Design the stub axle for one wheel of a small duct robot. Distances run outward from the body's side.

- Drive comes from a floating coupling disc, 19 mm across, at 3 to 5.5 mm. It has two opposite notches 4 mm wide, with their floors 5.3 mm from the axis.
- The motor's coupling hub, 13 mm across, stands up through the disc to 11 mm and may run 0.2 mm off centre.
- Bearings: 6803 (17 mm bore) at 6 to 11 mm, 688 (8 mm bore) at 13.5 to 18.5 mm.
- An 8 mm lip seal runs at 19.5 to 22.5 mm.
- The wheel hub, 5 mm bore, sits at 23 to 28 mm, with a 2 mm cross pin at 25.5 mm.
- The wheel's web ends at 30 mm; a washer and M4 locknut follow, to 35.8 mm.
- Torque 1 N m peak at 37 rpm; wheel load about 24 N at 22 mm.
- Dust; 240 a year.

The motor's hub reaches deep into the axle's space, so the inner end is a cup: 14 mm bore round the 13 mm hub, with its floor at 11.5 mm. The larger bearing sits on the outside of the cup, over a 1.5 mm wall, so coupling and bearing share the same length.

The cup's rim is milled back to two dogs 3.9 mm wide, 0.1 mm under the notches. A 19 mm shoulder stops the large bearing and a 10.5 mm collar the small one.

Both seats, the seal's track and the thread are turned in one chucking, so they run true to each other. 303 stainless machines easily and doesn't rust under the lip.

At the cross hole the 4.96 mm spigot sees about 64 MPa of shear at 1 N m. The thinnest place is the 3 mm thread relief. It is enough to hold the wheel, but the nut must be tightened gently.

The part in FreeCAD (millimetres):

```python
"""Axle."""

import FreeCAD as App
import Part
from FreeCAD import Vector

LEAD_IN = 0.3
SLIP = 0.04  # taken off a spigot
AXLE_D = 8
BEARING_W = 5
BEARING_Z = 13.5
CUP_D = 17
CUP_Z = 6
AXLE_SEAT = AXLE_D + 0.006
CUP_SEAT = CUP_D + 0.006
CUP_BORE, CUP_FLOOR, CUP_SHOULDER_D, COLLAR_D, COLLAR_L = 14, 11.5, 19, 10.5, 0.5
SLIDER_Z = 3
DOG_W = 4
SLIDER_PLAY = 0.1  # taken off the width of the dogs
HUB_Z = 23
HUB_T = 5
HUB_BORE = 5
HUB_PIN_HOLE = 2.05
HUB_PIN_Z = HUB_Z + HUB_T / 2
AXLE_END = 36.3
AXLE_STEP = 29.4
AXLE_OUTSIDE = [(CUP_D - 1.2, SLIDER_Z), (CUP_D - 0.6, SLIDER_Z + LEAD_IN), (CUP_D - 0.6, CUP_Z), (CUP_SEAT, CUP_Z + LEAD_IN), (CUP_SEAT, CUP_Z + BEARING_W), (CUP_SHOULDER_D, CUP_Z + BEARING_W),
                (CUP_SHOULDER_D, BEARING_Z - COLLAR_L), (COLLAR_D, BEARING_Z - COLLAR_L), (COLLAR_D, BEARING_Z), (AXLE_SEAT, BEARING_Z), (AXLE_SEAT, HUB_Z - 0.8), (AXLE_D - 0.8, HUB_Z),
                (HUB_BORE - SLIP, HUB_Z), (HUB_BORE - SLIP, AXLE_STEP - LEAD_IN), (HUB_BORE - 0.6, AXLE_STEP), (4, AXLE_STEP), (4, AXLE_END - 0.5), (3, AXLE_END)]
AXLE_INSIDE = [(CUP_BORE, SLIDER_Z), (CUP_BORE, CUP_FLOOR), (0, CUP_FLOOR), (0, AXLE_END)]
AXLE_RELIEF = (3, AXLE_STEP, AXLE_STEP + 1.2)


def half_section(outside, inside):
    """The section of a turned piece, from lists of (diameter, z) that both rise in z."""
    points = [Vector(d / 2, 0, z) for d, z in [*outside, *reversed(inside)]]
    return Part.Face(Part.makePolygon(points + points[:1]))


def groove(d, z0, z1, out=70):
    return half_section([(out, z0), (out, z1)], [(d, z0), (d, z1)])


axle = half_section(AXLE_OUTSIDE, AXLE_INSIDE).revolve(Vector(0, 0, 0), Vector(0, 0, 1), 360)
axle = axle.cut(groove(*AXLE_RELIEF).revolve(Vector(0, 0, 0), Vector(0, 0, 1), 360))

# the cup's rim is cut back to two dogs
dog_side = (DOG_W - SLIDER_PLAY) / 2
for x in (dog_side, -dog_side - CUP_D):
    axle = axle.cut(Part.makeBox(CUP_D, CUP_D, CUP_Z, Vector(x, -CUP_D / 2, 0)))

axle = axle.cut(Part.makeCylinder(HUB_PIN_HOLE / 2, 2 * HUB_BORE, Vector(-HUB_BORE, 0, HUB_PIN_Z), Vector(1, 0, 0)))

result = axle.removeSplitter()
Part.show(result)
```
